Two identical pieces, laid face to face, clamp a cross tube to a drone's landing leg. Each drone has two such joints, so 1,600 pieces are needed a year.

Take the point where the tubes' axes meet as datum, x along the leg and y along the cross tube; the pieces meet in the xy plane.

- The leg is an 18 mm tube that runs through.
- The cross tube is 16 mm thick with a 1.5 mm wall. It starts at y = 11 mm.
- It has a 3.8 mm hole through both walls at y = 23 mm, square to the xy plane.
- A landing pulls the cross tube away from the leg with 245 N.
- The joint must open with hand tools.
- It gets mud, fertiliser and sun.

At 1,600 a year a mould pays, and it forms both tube seats, screw holes and locating peg in one shot. Glass-filled nylon is stiff enough to clamp and doesn't corrode. The mould parts at the clamping face, and the outside has 1° of draft.

Each piece stops 0.5 mm short of the middle plane. The pair therefore keeps a 1 mm gap and grips the tubes before its faces meet. Walls are 3 mm, including the web between the two seats; only the leg seat's free edge, trimmed for draft, thins to 2.7 mm at the clamping face. Two M3 screws pass through that web at x = ±15.5, y = 16.5 mm, close to both tubes.

A 3.5 mm peg reaches 2.5 mm into the seat, through the cross tube's wall. If the clamp slips, two pegs share 245 N: 122 N on 9.6 mm² is 13 MPa. The shape is symmetrical about the cross tube, so one mould serves both sides of the joint.

CAD program (CadQuery, mm):

```python
"""Tee half."""

import math

import cadquery as cq

CLEAR = {3: 3.4, 4: 4.5, 5: 5.5}  # clearance holes for metric screws
LEG_D = 18
TIE_D = 16
TEE_RUN, TEE_BRANCH, TEE_WALL, TEE_GAP, TEE_SCREW = 42, 34, 3, 1, (15.5, 16.5)
PEG_AT = 23
PEG_D = 3.5
PEG_H = 2.5


def symmetric(points):
    """An outline from its right half."""
    return points + [(-x, y) for x, y in reversed(points) if x]


def tee_plan():
    run, web = TEE_RUN / 2, TEE_SCREW[1] + 4
    return symmetric([(run, 0.3 - LEG_D / 2 - TEE_WALL), (run, web), (TIE_D / 2 + TEE_WALL + 1, TEE_BRANCH)])


def tee_body(wall):
    """The leg lies along X and the tie rod along Y; without a wall, the room for the two."""
    length = TEE_RUN + 4
    leg = cq.Workplane("YZ", origin=(-length / 2, 0, 0)).circle(LEG_D / 2 + wall).extrude(length)
    tie = cq.Workplane("XZ").circle(TIE_D / 2 + wall).extrude(-(TEE_BRANCH + 2))
    return leg.union(tie)


def tee_peg():
    height = PEG_H + 0.5
    tip = PEG_D / 2 - height * math.tan(math.radians(2))
    return cq.Workplane(
        obj=cq.Solid.makeCone(
            PEG_D / 2, tip, height, cq.Vector(0, PEG_AT, TIE_D / 2 + 0.5), cq.Vector(0, 0, -1)
        )
    )


plate = cq.Workplane("XY").box(
    TEE_RUN + 4, TEE_BRANCH + 2, TEE_GAP / 2 + TEE_WALL, centered=(True, False, False)
)
envelope = (
    cq.Workplane("XY")
    .workplane(offset=TEE_GAP / 2)
    .polyline(tee_plan())
    .close()
    .extrude(LEG_D, taper=1)
)

tee = (
    tee_body(TEE_WALL)
    .union(plate)
    .intersect(envelope)
    .cut(tee_body(0))
    .union(tee_peg())
    .copyWorkplane(cq.Workplane("XY", origin=(0, 0, LEG_D)))
    .pushPoints([(sx * TEE_SCREW[0], TEE_SCREW[1]) for sx in (1, -1)])
    .hole(CLEAR[3])
)

result = tee
```
